- Carries one of two lead nuts on a shared screw and connects it to the carriage clamp of a claw's drive.
- The second nut has its own carrier from the other end. To bring the threads into step, this part must be fixable at whatever angle it reaches.
- Datum: the nut's mounting face, z = 0. The nut has a 22 mm flange, a 10 mm pilot 3 mm long, and four 6-32 screws on a 16 mm circle that reach 6.7 mm past the datum.
- The 8 mm screw runs right through.
- Clamp: 22.05 mm split bore from z = 31 to 47 mm. Only the half up to z = 39 mm belongs to this part; one pinch screw acts there.
- Load: 210 N along the axis and up to 0.5 N m. Keep within 14 mm of the axis.
- One a year.

The angle can't be known beforehand, so the clamped end is a plain cylinder with no key or flat. The barrel turns with its nut along the screw and is pinched wherever it stops. It is turned from 6061 at 22 mm diameter, to suit both the clamp and the nut's flange.

Its length is 38.75 mm, which puts 7.75 mm in the clamp and ends 0.25 mm short of the clamp's other half. The pinch must hold 210 N along the axis and 0.5 / 0.011 = 45 N round it, about 215 N together.

The nut's pilot enters a 10.2 mm bore. Four threads, 8.2 mm deep, take its screws. The first 12 mm keeps this thick wall, which covers the threads and their run-out. Beyond it the bore opens to 17 mm, leaving a 2.5 mm wall and less mass to move. Two shallow grooves ring the outside near the nut.

CAD program (CadQuery, mm):

```python
"""Nut barrel."""

import math
import cadquery as cq

NO6 = 3.5
NO6_DRILL = 2.7
RUN_OUT = 1.7
LEAD_IN = 0.4
X_BARREL, BARREL_L, BARREL_D, BARREL_BORE, BARREL_GROOVES = 121, 65, 22, 10.2, (4.5, 11)
BARREL_GAP, BARREL_HOLLOW, BARREL_END = 0.5, 17, 12  # the barrel is parted inside the clamp
NUT_PCD = 16
X_ROD_PIN = 127.5


def polar(r, degrees):
    return r * math.cos(math.radians(degrees)), r * math.sin(math.radians(degrees))


def tapped(places, depth, d=NO6, drill=NO6_DRILL, run_out=RUN_OUT):
    """Blind tapped holes, up from each place on the end face."""
    holes = cq.Workplane("XY").pushPoints(places)
    return holes.circle(d / 2).extrude(depth).union(
        cq.Workplane("XY").pushPoints(places).circle(drill / 2).extrude(depth + run_out)
    )


def revolved(profile):
    """A half section of (r, z) points, about Z."""
    return cq.Workplane("XZ").polyline(profile).close().revolve(360, (0, 0, 0), (0, 1, 0))


NUT_HOLES = [polar(NUT_PCD / 2, a) for a in range(45, 360, 90)]
GROOVE_W, GROOVE_DEPTH, BARREL_TAP = 0.8, 0.3, 8.2
BARREL_HALVES = [(BARREL_L - BARREL_GAP) / 2 + s * (X_ROD_PIN - X_BARREL) for s in (1, -1)]
length = BARREL_HALVES[0]

r, bore, hollow = BARREL_D / 2, BARREL_BORE / 2, BARREL_HOLLOW / 2
barrel = revolved([(bore + 0.3, 0), (r - 0.3, 0), (r, 0.3), (r, length - LEAD_IN), (r - LEAD_IN, length), (hollow, length), (hollow, BARREL_END), (bore, BARREL_END), (bore, 0.3)])
for z in BARREL_GROOVES:
    groove = (
        cq.Workplane("XY")
        .workplane(offset=z - GROOVE_W / 2)
        .circle(BARREL_D)
        .circle(r - GROOVE_DEPTH)
        .extrude(GROOVE_W)
    )
    barrel = barrel.cut(groove)
barrel = barrel.cut(tapped(NUT_HOLES, BARREL_TAP))

result = barrel
```
